A drone's motor controller loses 22 W and must stay under 100 °C in air of 40 °C. It needs a heat sink that also carries the board. 500 a year.

Datum: the centre of the deck it stands on, x toward the nose, which is the way the drone flies. In mm:

- Deck: windows of 26 x 34 at x = ±30 let air in. M3 screws come up at (±22.5, ±24).
- Board above, 88 square, turned 45°. Four M3 screws hold it from below, at (±21.6, 0) and (0, ±21.6), and their heads must not touch the deck.
- Heat arrives through four soft pads, 8 x 41, centred 33 out on the diagonals and lying across them.
- Capacitor leads poke down round (0, ±38) and further out.
- A 25 mm wide strap, 2 thick, lies on the deck along y, through the centre.

Stay within the board's outline and 10 high.

Heat must spread from four pads into moving air, so I mill it from 6061-T6 plate, which conducts well, and anodise it.

The plan is a square of 74 mm, turned 45° with cut corners, which just covers the pads. A 1.5 mm base carries fins 6 mm high and 1 mm thick, 3 mm apart. That gap takes a plain 3 mm cutter at a depth of twice its width. The fins run along x, with the flow in flight, and stand on the deck. Air enters the middle channels through the windows, and most of the others at their open ends.

They have about 0.015 m² of surface. 22 W at 60 K asks for some 24 W/m²K, which moving air can give and still air can't.

Two channels stop short and leave solid feet for the tapped M3 holes. Pockets of 6 mm hide the board's screw heads. A lane 27 mm wide and 2.5 mm high passes the strap, and two notches clear the capacitor leads.

The part in build123d (millimetres):

```python
"""Heat sink. Carries the board. Its fins run from nose to tail, stand on the deck over two windows, and bridge the strap's lane"""

from math import sqrt
from build123d import *

M3_CLEAR = 3.2
STACK_PITCH = 30.5
SINK_W, SINK_CORNER, SINK_BASE, SINK_NOTCH, SINK_HEAD_ROOM = 74, 16, 1.5, (10, 34), 6  # in the deck's coordinates
FIN_H, FIN_GAP, FIN_PITCH, CHANNELS = 6, 3, 4, 21
SINK_FOOT, SINK_FOOT_L = (22.5, 6 * FIN_PITCH), 7
SINK_FEET = [(sx * SINK_FOOT[0], sy * SINK_FOOT[1]) for sx in (1, -1) for sy in (1, -1)]
LANE_W, LANE_H = 27, 2.5  # a 25 mm strap runs under the fins, along y
UP = (Align.CENTER, Align.CENTER, Align.MIN)


def sink_plan():
    """Covers the four pads; two notches clear the capacitors' leads."""
    with BuildSketch() as plan:
        Rectangle(SINK_W, SINK_W, rotation=45)
        chamfer(plan.vertices(), SINK_CORNER)
        with PolarLocations(SINK_NOTCH[1], 2, 90):
            RectangleRounded(SINK_W, SINK_NOTCH[0], 4, align=(Align.MIN, Align.CENTER), mode=Mode.SUBTRACT)
    return plan.sketch


with BuildPart() as sink:
    extrude(sink_plan(), FIN_H + SINK_BASE)
    with BuildSketch():
        for y in (FIN_PITCH * (i - CHANNELS // 2) for i in range(CHANNELS)):
            with Locations((0, y)):  # two channels stop short, and leave the feet
                SlotOverall(2 * SINK_FOOT[0] - SINK_FOOT_L if abs(y) == SINK_FOOT[1] else 2 * SINK_W, FIN_GAP)
        with PolarLocations(STACK_PITCH / sqrt(2), 4):
            Circle(SINK_HEAD_ROOM / 2)
    extrude(amount=FIN_H, mode=Mode.SUBTRACT)
    Box(LANE_W, 2 * SINK_W, LANE_H, align=UP, mode=Mode.SUBTRACT)
    with PolarLocations(STACK_PITCH / sqrt(2), 4):
        Cylinder(M3_CLEAR / 2, FIN_H + SINK_BASE, align=UP, mode=Mode.SUBTRACT)
    with Locations(*SINK_FEET):  # tapped M3 through
        Cylinder(3 / 2, FIN_H + SINK_BASE, align=UP, mode=Mode.SUBTRACT)

result = sink.part
```
